A stack of disc springs is held compressed inside a steel tube. This ring lies on the top spring and locks the stack when the tube's wall is pressed into it. Heights are from the spring's top edge.

1. Spring: 23 mm outside, edges rounded 0.4 mm, pushing up with 3.1 kN on its outer edge.
2. Tube: bore 23.6 mm, ending at 4.25 mm. Jaws press a bead inward at 2 mm height; its inner face has a 2 mm radius and stands 0.7 mm into the bore.
3. The jaws' force must not pass into the springs or distort the ring.
4. A post of 11.2 mm diameter runs through the middle at 800 V to the ring: at least 3.6 mm of clearance.
5. Up to 125 °C, in dry nitrogen, never opened.
6. 30,000 a year.

The ring is both a thrust washer and the anvil for the jaws, so it must be harder than the tube. I turn it from heat-treated 42CrMo4 tube, which needs no hardening afterwards and so no correction for distortion.

The outside is 23.4 mm, 0.1 mm a side in the tube. The bore is 19 mm, which gives 3.9 mm to the post and still puts solid steel over the spring's outer edge. Height is 4 mm, so the tube's end covers it.

At mid height runs a round groove of 2 mm radius, 0.6 mm deep, which matches the bead and spreads the load along its flank. The ring overlaps the bead on about 43 mm², so 3.1 kN gives 72 MPa. Behind the groove 1.6 mm of wall is left to back the jaws.

The model, in CadQuery:

```python
"""Pressure ring."""

import cadquery as cq

PLAY = 0.2
PRESSURE_BORE, PRESSURE_H, BEAD_R, BEAD_DEPTH = 19, 4, 2, 0.6
RETAINER_D = 26
RETAINER_T = 1.2
RETAINER_BORE = RETAINER_D - 2 * RETAINER_T
PILOT_D = RETAINER_BORE - PLAY  # the ring's outside, loose in the tube
BEAD_CENTRE = PILOT_D / 2 - BEAD_DEPTH + BEAD_R

bead = (
    cq.Workplane("XZ")
    .moveTo(BEAD_CENTRE, PRESSURE_H / 2)
    .circle(BEAD_R)
    .revolve(360, (0, 0, 0), (0, 1, 0))
)

result = (
    cq.Workplane("XY")
    .circle(PILOT_D / 2)
    .circle(PRESSURE_BORE / 2)
    .extrude(PRESSURE_H)
    .cut(bead)
)
```
